- Carries the slack upper run of a rubber track on a small crawler.
- Datum: the roller's axis at the track's centre plane.
- Track: smooth lands beside two rows of guide horns. The horns stand 18 to 45 mm either side of the centre plane and 22 mm high. The land runs 50 mm above the axis.
- A fixed 25 mm journal passes through. Two 6205 bearings (25 × 52 × 15) sit on it, from 57 to 72 mm either side of centre.
- Beyond the bearings, a 52 × 10 mud seal closes the inboard end and a 52 × 7 cap the outboard end.
- Load 0.5 kN with shocks; belt speed 1.5 m/s.
- Constant mud and grit.
- Quantity: 400 a year.

The horns must pass freely while the belt rests on either side of them, so the roller is a spool. Its two treads are 100 mm in diameter and run from 51 to 84 mm off centre, 6 mm clear of the horns. The waist is 36 mm, which leaves 10 mm under the horns' tips.

Each bearing sits inside a tread, directly under the load, so the thin waist only ties the ends together. Its 28 mm bore clears the journal by 1.5 mm all round.

The 52 mm bores run on to the ends and take seal and cap at the same size. Their floors leave 0.1 mm behind each outer ring, so the pair cannot be squeezed.

At 400 a year I turn it from C45 bar, which needs no pattern. The waist is plunged last, so the bar stays stiff while the seats are bored.

CAD program (OpenSCAD, mm):

```openscad
// Top roller.

$fn = 96;

END_PLAY = 0.1;  // behind each outer ring of a pair of bearings
TOP_ROLLER_D = 100;
TOP_WAIST = [36, 28];
TOP_BEARING_Z = 57;
B6205 = [25, 52, 15];
WHEEL_RIM = [51, 84];

// A profile that is the same either side of z = 0, from its upper half.
function both_ends(half) = concat(
    half,
    [for (i = [len(half) - 1 : -1 : 0]) [half[i][0], -half[i][1]]]
);

// The body of a profile of (radius, z).
module turned(profile) {
    rotate_extrude()
        polygon(profile);
}

SEAT_R = B6205[1] / 2;
TOP_END = WHEEL_RIM[1];
TOP_FLOOR = TOP_BEARING_Z - END_PLAY;
TOP_ROLLER_PROFILE = both_ends([
    [TOP_WAIST[1] / 2, TOP_FLOOR - 1.5],
    [22, TOP_FLOOR - 1.5],
    [22, TOP_FLOOR],
    [SEAT_R, TOP_FLOOR],
    [SEAT_R, TOP_END - 1],
    [SEAT_R + 0.5, TOP_END],
    [TOP_ROLLER_D / 2 - 2, TOP_END],
    [TOP_ROLLER_D / 2, TOP_END - 2],
    [TOP_ROLLER_D / 2, WHEEL_RIM[0]],
    [TOP_WAIST[0] / 2, WHEEL_RIM[0]]
]);

turned(TOP_ROLLER_PROFILE);
```
